- Keeps chemical mist and rinse water out of an electronics box on a spraying drone. It lies between the box's plastic cover and a flat aluminium shelf.
- The cover's rim measures 108 x 144 mm outside, with 8 mm corners and a 2 mm wall. Two stops hold it 1.4 mm above the shelf.
- In the middle of each 108 mm side a rubber cable seal, 77 mm wide and 8 mm thick, stands in a notch of the cover. Its centre plane is 71 mm from the box's centre. It must stand on this part too.
- The stops are 9 mm feet, centred 61 mm from the box's centre, outside the two long walls.
- A circuit board of 90 x 88 mm sits in the middle.
- It must stay in place when the cover is lifted for repair.
- 3,000 a year.

The cover's stops fix the gap at 1.4 mm, so the seal must be soft enough to close under two screws. I choose 2 mm closed-cell foam: it is squeezed by 30% and soaks up no water. Self-adhesive backing keeps it on the shelf when the cover comes off.

It is a plain frame, cut on a steel-rule die. Outside it measures 110.5 x 150 mm, inside 100 x 134 mm.

The long sides are 5.25 mm wide, which leaves 2 mm inside the cover's wall and 1.25 mm outside it. The stops' feet forbid more: they begin 56.5 mm from the centre and the frame ends at 55.25, so it can be stuck on up to 1.25 mm aside, either way. With 2 mm outside the wall too, it would end at 56: stuck on more than 0.5 mm aside, it would get under a foot and could hold the cover up. That is too little for placing by hand. The short sides are 8 mm wide, so each cable seal stands on foam over its full thickness. The opening clears the board by 5 mm at its closest. Corners are 10 mm outside and 4 mm inside, so the band follows the rim round.

The part in CadQuery (millimetres):

```python
"""Cover gasket."""

import cadquery as cq

GASKET_T = 2
SPRAY_COVER = (108, 144, 34)
SEAL = (70, 20, 8)


def centred(length, width, radius):
    return (
        cq.Workplane("XY")
        .box(length, width, GASKET_T, centered=(True, True, False))
        .edges("|Z")
        .fillet(radius)
    )


SEAL_Y = SPRAY_COVER[1] / 2 - 1
COVER_GASKET = [(SPRAY_COVER[0] - 2.75 + side * 5.25, 2 * SEAL_Y + side * SEAL[2], 7 + side * 3) for side in (1, -1)]  # its long sides end midway between the cover's wall and feet
outer, inner = COVER_GASKET

gasket = centred(*outer).cut(centred(*inner))

result = gasket
```
